A welding robot's forearm holds the wrist and its two motors. x runs along its axis from above the elbow, y across, z up.

- Rear: turning disc, 132 across, front face x 140, spigot 96, eight M6 on 119 from 22.5°. A fixed ring ends at x 130.
- Wrist: 86 wide, radius 50, bends ±135° about x 670. Its nose, 85 across, reaches 105 from that axis. Its supports: pilots 62, eight M4 on 71, seats y ±53.
- Motors, 40 square, 100 long, lie across: x 490 from y −53, x 415 from y 53. Their plates take M4 at 34 x 71.
- 9 mm belts run outside the plates to x 670.
- Covers: y ±65; M4 at x 352, 454, 556, 658, z ±47.5, and x 304.5, 717.5, z 0.
- Scale: two M3, 26 apart, x 722.5, y −54.
- Zeroing by gauge pins: the fixed ring has a 6 mm slot at z 0, from y 69 outward; the wrist, held straight, has a 4 mm hole in its −y side at x 711.1, z 23.8.
- Four cables inside.
- 1,250 N m at the rear in a crash; IP54; 300 yearly.

Tube, motor room and wrist fork are one hollow shape, so I sand-cast them together in A356. One core is held at the flange and at both motors' windows. It is milled from three sides, and both cheeks are bored in line. The scale's two threads are drilled and tapped from the front, a fourth side.

The tube is 106 mm outside and 90 inside, which gives the cables room. In a crash it sees 1,250 N m / 56 cm³ = 22 MPa, low for this alloy. The rear flange, 144 mm across, is recessed 8 mm over the disc and ends 2 mm from the fixed ring.

The fork's gap is 91 mm, so the wrist has 2.5 mm on each side. Each cheek is 7.5 mm thick at the reducer seat, with a raised rim out to the cover. That rim encloses a belt pocket, 82 mm wide and 12 mm deep. The windows go right through, because each motor nearly spans the arm.

The part in build123d (millimetres):

```python
"""Forearm."""

import math
from functools import cache
from typing import NamedTuple
from build123d import *

FORE_L = 670  # elbow to the wrist centre
X, Y, Z = Vector(1, 0, 0), Vector(0, 1, 0), Vector(0, 0, 1)
DRAFT = 1.2  # degrees, on the fork's gap
LEAD = 0.5  # lead-in of seats and spigots; other cut edges are broken 0.3, by chamfer mill, tumbler or brush, and by hand where these don't reach
PITCH = {3: 0.5, 4: 0.7, 5: 0.8, 6: 1, 8: 1.25, 10: 1.5, 12: 1.75}
CLEAR = {3: 3.4, 4: 4.5, 5: 5.5, 6: 6.6, 8: 9, 10: 11, 12: 13.5}
DRILL_POINT = 140
ZERO_PIN, WRIST_PIN = 6, 4  # the gauge pins that line up two links when an axis is zeroed


def on(at, way):
    """The plane through at that looks along way."""
    return Plane(origin=at, z_dir=way, x_dir=Y if abs(way.X) > 0.99 else (X - way * way.X).normalized())


def turned(angle):
    """The direction that lies angle above +x, in the plane of the arm."""
    return Vector(math.cos(math.radians(angle)), 0, math.sin(math.radians(angle)))


def ring(at, way, pcd, n, start=0):
    return [on(at, way).from_local_coords((pcd / 2 * math.cos(a), pcd / 2 * math.sin(a))) for a in (math.radians(start + 360 * k / n) for k in range(n))]


def corners(at, way, w, h):
    return [on(at, way).from_local_coords((u * w / 2, v * h / 2)) for u, v in ((1, 1), (-1, 1), (-1, -1), (1, -1))]


def corner_arcs(points):
    """For each corner (x, y) or (x, y, radius) of a closed outline: where its arc starts, passes and ends."""
    out = []
    for k, p in enumerate(points):
        here = Vector(p[0], p[1])
        if len(p) < 3 or not p[2]:
            out.append((here,))
            continue
        a, b = ((Vector(q[0], q[1]) - here).normalized() for q in (points[k - 1], points[(k + 1) % len(points)]))
        half = math.acos(a.dot(b)) / 2
        out.append((here + a * (p[2] / math.tan(half)), here + (a + b).normalized() * (p[2] / math.sin(half) - p[2]), here + b * (p[2] / math.tan(half))))
    return out


def outline(points):
    """A face from its corners, (x, y) or (x, y, radius)."""
    arcs, edges = corner_arcs(points), []
    for arc, after in zip(arcs, arcs[1:] + arcs[:1]):
        if len(arc) == 3:
            edges.append(Edge.make_three_point_arc(*arc))
        if (after[0] - arc[-1]).length > 1e-5:
            edges.append(Edge.make_line(arc[-1], after[0]))
    face = Face(Wire(edges))
    return face if face.normal_at().Z > 0 else -face


def oblong(x0, x1, y0, y1, r=0):
    return [(x0, y0, r), (x1, y0, r), (x1, y1, r), (x0, y1, r)]


def prism(plane, points, height, draft=0.0):
    """The outline on plane, raised along its normal; with draft it narrows on the way."""
    with BuildPart() as solid:
        extrude(plane * outline(points), height, dir=plane.z_dir, taper=draft)
    return solid.part


def spun(points, plane=Plane.XY):
    """The outline (radius, height) revolved about the plane's normal."""
    return plane * Solid.revolve(Plane.XZ * outline(points), 360, Axis.Z)


def rod(at, way, d, length):
    return Solid.make_cylinder(d / 2, length, on(at, way))


class Cut(NamedTuple):
    """A milled face, pocket or bore: its floor's middle lies at at, and it is open toward way."""
    way: Vector
    at: tuple
    w: float
    h: float
    r: float
    deep: float
    kind: str = "pocket"  # face, pocket, seat (a fit, with a lead-in) or groove (an undercut)
    cored: float = 0  # diameter that the casting leaves free
    lead: float = 0

    def solids(self):
        plane = on(self.at, self.way)
        if self.w == self.h == 2 * self.r:
            mouth = [(self.r, self.deep - self.lead), (self.r + self.lead, self.deep)] if self.lead else [(self.r, self.deep)]
            inner = self.cored / 2 if self.kind == "groove" else 0
            return [spun([(inner, 0), (self.r, 0), *mouth, (inner, self.deep)], plane)]
        return [Solid.extrude(plane * outline(oblong(-self.w / 2, self.w / 2, -self.h / 2, self.h / 2, self.r)), self.way * self.deep)]


class Rim(NamedTuple):
    """A round outside that is milled to size: all within reach of it is taken away."""
    way: Vector
    at: tuple
    d: float
    reach: float
    deep: float

    def solids(self):
        return [spun(oblong(self.d / 2, self.d / 2 + self.reach, 0, self.deep), on(self.at, self.way))]


class Holes(NamedTuple):
    """Holes whose mouths lie at points and look along way."""
    way: Vector
    points: list
    d: float
    depth: float
    kind: str = "drill"  # drill, tap, ream or spot (flat-bottomed)
    pitch: float = 0
    above: float = 0  # metal that may stand over the mouth

    @property
    def core(self):
        return round(self.d - self.pitch + 0.01, 1) if self.kind == "tap" else round(self.d - 0.2, 1) if self.kind == "ream" else self.d

    @property
    def drilled(self):
        return self.depth + (3 * self.pitch if self.kind == "tap" else 2 if self.kind == "ream" else 0)

    @property
    def tip(self):
        return 0 if self.kind == "spot" else self.core / 2 / math.tan(math.radians(DRILL_POINT / 2))

    def solids(self):
        step = [(self.core / 2, -self.drilled), (self.core / 2, -self.depth)] if self.drilled > self.depth else []
        shape = [(0, -self.drilled - self.tip), *step, (self.d / 2, -self.depth), (self.d / 2, self.above + 0.01), (0, self.above + 0.01)]
        return [spun(shape, on(p, self.way)) for p in self.points]


def faced(way, at, w, h, deep=8):
    return Cut(way, at, w, h, 0, deep, "face")


def bored(way, at, d, deep, cored=0):
    return Cut(way, at, d, d, d / 2, deep, "pocket", cored)


def seat(way, at, d, deep, cored=0):
    return Cut(way, at, d, d, d / 2, deep, "seat", cored, LEAD)


def tapped(way, points, m, depth, pitch=0, above=0):
    return Holes(way, points, m, depth, "tap", pitch or PITCH[m], above)


def cleared(way, points, m, depth, above=0):
    return Holes(way, points, CLEAR[m], depth, above=above)


def zero_slot(way, at, w, h, deep=8):
    return Cut(way, at, w, h, ZERO_PIN / 2, deep)


class Reducer(NamedTuple):
    """Reducer with its own output bearing; origin on the flange's seat, output along +z."""
    flange_d: float
    flange: tuple  # from, to
    body_d: float
    body: tuple
    pcd: float
    n: int
    screw: int
    out_d: float
    out: tuple
    out_pcd: float
    out_n: int
    out_screw: int
    thread: float  # depth of the output's threads
    bore: float
    ratio: float


WRIST_SW = Reducer(79, (-6, 0), 62, (-6, 20), 71, 8, 4, 50, (12, 25), 38, 12, 4, 7, 0, 80)


def case_ring(unit, at, way):
    return ring(at, way, unit.pcd, unit.n, 180 / unit.n)


MARK_PITCH = 26
CASE_Y = 72
ROLL_RING_END = 130
BELT_PITCH = 3
FORE_SEAT, FORE_FLANGE, FORE_FLANGE_D, FORE_PCD = ROLL_RING_END + 2, 19, 144, 119
FORE_FLOOR, ROLL_DISC = FORE_SEAT + 8, 132  # the roll flange lies in a recess of the forearm's
TUBE_D, TUBE_BORE, FORE_SPIGOT = 106, 90, 96
FRAME_X, FRAME_R, FRAME_Y, FRAME_EDGE = 352, 55.5, 65, 14  # the wrist frame's rear centre, half height, half width
GAP_X, GAP_Y = 558, 45.5
BELT_FLOOR, BELT_POCKET_R = 53, 41
WRIST_PULLEY, WRIST_BELTS = 30, (150, 200)  # teeth; the bend's belt and the flange's
WRIST_MOTOR_X = [FORE_L - (teeth - WRIST_PULLEY) * BELT_PITCH / 2 for teeth in WRIST_BELTS]
MOTOR_PLATE_PITCH = (34, 71)
COVER_PITCH_R = 47.5
COVER_SCREWS = [*((x, s * COVER_PITCH_R) for x in range(FRAME_X, FORE_L, 102) for s in (-1, 1)), (FORE_L + COVER_PITCH_R, 0), (FRAME_X - COVER_PITCH_R, 0)]
SCALE_AT = Vector(FORE_L + FRAME_R - 3, -54, 0)
BEND_PIN = turned(30) * COVER_PITCH_R  # from the wrist centre, with the wrist straight
FORE_CUTS = {
    "flange face": faced(-X, (FORE_SEAT, 0, 0), FORE_FLANGE_D + 14, FORE_FLANGE_D + 14),
    "flange rim": Rim(-X, (FORE_SEAT + FORE_FLANGE + 7, 0, 0), FORE_FLANGE_D, 18, FORE_FLANGE + 7),
    "recess": bored(-X, (FORE_FLOOR, 0, 0), ROLL_DISC + 1, FORE_FLOOR - FORE_SEAT, TUBE_BORE - 4),
    "spigot seat": seat(-X, (FORE_FLOOR + 6, 0, 0), FORE_SPIGOT, 6, TUBE_BORE - 4),
    "screw face": Rim(-X, (FORE_SEAT + FORE_FLANGE + 8, 0, 0), TUBE_D + 2, 25, 8),
    "flange screws": cleared(-X, ring((FORE_FLOOR, 0, 0), X, FORE_PCD, 8, 22.5), 6, FORE_SEAT + FORE_FLANGE + 1 - FORE_FLOOR),
    "scale seat": Cut(-Y, (SCALE_AT.X + 10, 1 - GAP_Y, 0), 20, 56, 7, FRAME_Y + 1 - GAP_Y),
    "scale screws": tapped(X, [SCALE_AT + Z * s * MARK_PITCH / 2 for s in (-1, 1)], 3, 6),
    "zero slot": zero_slot(-X, (FORE_SEAT + 8, CASE_Y + 3, 0), 12, ZERO_PIN),
    "zero pin hole": Holes(-Y, [BEND_PIN + Vector(FORE_L, -FRAME_Y, 0)], WRIST_PIN, FRAME_Y + 1 - GAP_Y, "ream"),
}
for side, way, motor_x in (("near", -Y, WRIST_MOTOR_X[0]), ("far", Y, WRIST_MOTOR_X[1])):
    middle, length = (FRAME_X + FORE_L) / 2, FORE_L - FRAME_X
    FORE_CUTS |= {
        f"{side} cover face": faced(way, X * middle + way * FRAME_Y, length + 2 * FRAME_R + 10, 2 * FRAME_R + 6),
        f"{side} belt pocket": Cut(way, X * middle + way * BELT_FLOOR, length + 2 * BELT_POCKET_R, 2 * BELT_POCKET_R, BELT_POCKET_R, FRAME_Y - BELT_FLOOR),
        f"{side} cheek bore": seat(way, X * FORE_L + way * (GAP_Y - 1), WRIST_SW.body_d, BELT_FLOOR + 1 - GAP_Y),
        f"{side} cheek screws": tapped(way, case_ring(WRIST_SW, X * FORE_L + way * BELT_FLOOR, way), WRIST_SW.screw, 10),
        f"{side} plate screws": tapped(way, corners(X * motor_x + way * BELT_FLOOR, way, *MOTOR_PLATE_PITCH), 4, 9),
        f"{side} cover screws": tapped(way, [Vector(x, 0, z) + way * FRAME_Y for x, z in COVER_SCREWS], 4, 7),
    }


@cache
def forearm_body():
    wide, back, tube = FRAME_Y + 5, FORE_SEAT - 5, TUBE_D / 2
    with BuildPart() as frame:
        add(prism(on((0, wide, 0), -Y), oblong(FRAME_X - FRAME_R, FORE_L + FRAME_R, -FRAME_R, FRAME_R, FRAME_R), 2 * wide))
        fillet(frame.edges().group_by(Axis.Y)[0] + frame.edges().group_by(Axis.Y)[-1], FRAME_EDGE)
    with BuildPart() as body:
        add(frame.part)
        front = FORE_SEAT + FORE_FLANGE + 4
        add(spun([(0, back), (FORE_FLANGE_D / 2 + 2.5, back), (FORE_FLANGE_D / 2 + 2.5, front - 2), (tube, front, 3), (tube, 262, 300), (FRAME_R - 1.5, 325), (FRAME_R - 1.5, FRAME_X), (0, FRAME_X)], on((0, 0, 0), X)))
        for way in (Z, -Z):
            add(prism(on((0, 0, 0), way), oblong(GAP_X, FORE_L + 90, -GAP_Y, GAP_Y, 12), 70, -DRAFT), mode=Mode.SUBTRACT)
    return body.part


@cache
def forearm_room():
    """The tube's bore, the motor room and its windows"""
    with BuildPart() as room:
        add(prism(on((FRAME_X - 6, 0, 0), X), oblong(-46, 46, -FRAME_R + 8, FRAME_R - 8, 8), GAP_X - FRAME_X - 2))
        add(rod((FORE_SEAT - 12, 0, 0), X, TUBE_BORE, FRAME_X + 12 - FORE_SEAT))
        for x in WRIST_MOTOR_X:
            add(prism(on((x, 80, 0), -Y), oblong(-25, 25, -31, 31, 5), 160))
    return room.part


blank = forearm_body() - forearm_room()
features = FORE_CUTS

with BuildPart() as piece:
    add(blank)
    for feature in features.values():
        add(feature.solids(), mode=Mode.SUBTRACT, clean=False)

result = piece.part
```
